Heights are from the floor.
- This part joins one central-lock caster to the base of a reclining wheelchair.
- Above: the underside of a base rail, 25 mm wide, at 280 mm.
- Below: the caster's round stem, nominally 32 mm (31.8 mm actual) and 70 mm long. Its collar seats at 190 mm.
- A hexagon brake shaft, 11 mm across flats, passes crosswise through stem and part at 215 mm and turns by 30 degrees.
- An M6 screw enters the stem at 248 mm from the front and keeps it in.
- Loads: 800 N upward when the chair rocks onto two wheels, up to 40 mm off the stem's axis; with it 400 N sideways at the axle, 75 mm up.
- Four to a chair, 1,200 a year. Welded to the rail and powder coated.

A round stem wants a round socket, so this is a length of S235 tube, 36 outside and 32 inside. It is sawn to 84 mm, and a 6 mm plate on top makes up the 90 mm from the caster's collar to the rail. The collar bears on the lower end, so the weight doesn't hang on the screw. The bore is plugged for coating: the stem has 0.2 mm of play, and a coat of 0.1 mm on the wall would take it all.

The stem fills the lower 70 mm. The top 14 mm is bare tube and has the tube's largest moment: 400 N x 199 mm + 800 N x 40 mm = 112 N m. With a section modulus of 1,720 mm³ that is 65 MPa, well inside S235. At the rail the moment is 400 N x 205 mm + 800 N x 40 mm = 114 N m. The rail is narrower than the tube and would meet only part of its rim. Even if a weld there held across all 25 mm, its section modulus sideways would be 516 mm³ and the stress 221 MPa, where S235 yields at 235; the rail's rounded corners leave less. That is too weak.

So an S235 plate of 44 x 44 x 6 mm lies between tube and rail, welded all round to the tube and along both sides of the rail. The two welds along the rail, some 20 mm apart, carry 114 N m / 20 mm = 5,700 N each; at 44 mm long and 2 mm thick that is 65 MPa. At the two front posts a cross tube of the base, level with the rail's underside, covers 9.5 mm of the inner weld; the other 34.5 mm carry 83 MPa. The cross tube's own weld is ground flush where the plate lies on it. The welded joint is still to be tested.

The brake shaft measures 12.7 across its corners. A 14 mm hole through both walls, 25 above the lower end, lets it turn without rubbing. The keeper screw gets a 6.6 mm hole in the front wall only, 58 above the lower end.

The part in FreeCAD (millimetres):

```python
"""Caster post. z = 0 is its lower end, 190 mm above the floor; +x is the chair's front."""

import FreeCAD as App
import Part
from FreeCAD import Vector

BASE_TUBE = (25, 40, 2)
SCREW_CLEAR = 6.6
CHASSIS_Z = 300
CHASSIS_LOW = CHASSIS_Z - BASE_TUBE[1] / 2
STEM_D = 32
STEM_TUBE = 36
STEM_Z = 190
STEM_SCREW_Z = 248
BRAKE_Z = 215
BRAKE_HOLE = 14
POST_PLATE = (44, 44, 6)  # wider than the rail, so that it can be welded along both of the rail's sides

length = CHASSIS_LOW - POST_PLATE[2] - STEM_Z
tube = Part.makeCylinder(STEM_TUBE / 2, length).cut(Part.makeCylinder(STEM_D / 2, length))

holes = [
    Part.makeCylinder(BRAKE_HOLE / 2, STEM_TUBE + 2, Vector(0, -STEM_TUBE / 2 - 1, BRAKE_Z - STEM_Z), Vector(0, 1, 0)),
    Part.makeCylinder(SCREW_CLEAR / 2, 7, Vector(STEM_TUBE / 2 + 1, 0, STEM_SCREW_Z - STEM_Z), Vector(-1, 0, 0)),
]
for hole in holes:
    tube = tube.cut(hole)

plate = Part.makeBox(*POST_PLATE, Vector(-POST_PLATE[0] / 2, -POST_PLATE[1] / 2, length))  # welded all round to the tube

result = tube.fuse(plate).removeSplitter()
Part.show(result)
```
